Please design the suction connection on top of a robot's floor wiper. A hose with a 40 mm bore pushes over it by hand and must come off again without tools each day. The fan draws up to 0.11 bar, with dirty water and grit in the air.

The wiper's top plate is 5 mm stainless steel, with its underside 35 mm above the floor and a 40.2 mm hole for this part. Nothing may stand below the plate's underside, where the air gathers. For cleaning, the wiper slides out under a bumper whose lower edge is 82 mm above the floor, and this part goes with it. We need 200 a year.

The hose and the plate's hole both ask for 40 mm outside, so a plain length of 40 × 2 mm stainless 304 tube does the job. It is sawn square and welded into the plate, which is the same metal. The 36 mm bore has no step to catch grit. Left as sawn, the ends would be sharp, and would cut the hose and the hand that pushes it on. So the top's outer edge has a 1 mm chamfer, and the other edges are deburred.

At 43 mm long, and flush with the plate's underside, it ends 78 mm above the floor and passes the bumper with 4 mm to spare. That leaves 38 mm above the plate, and the hose grips the 37 mm below the chamfer. Suction pulls the hose on rather than off, with 0.011 N/mm² × 1,257 mm² = 14 N, so I add no bead or clip, and the hose still comes off by hand.

The model, in CadQuery:

```python
"""Spigot."""

import cadquery as cq

SPIGOT_L = 43
PIPE = 40
PIPE_T = 2
LEAD = 1  # chamfer round the top, for the hose and the hand; the other edges are deburred

length = SPIGOT_L

tube = (
    cq.Workplane("XY")
    .circle(PIPE / 2)
    .extrude(length)
    .faces(">Z")
    .edges()
    .chamfer(LEAD)  # the top's outer edge
    .faces(">Z")
    .workplane()
    .hole(PIPE - 2 * PIPE_T)
)

result = tube
```
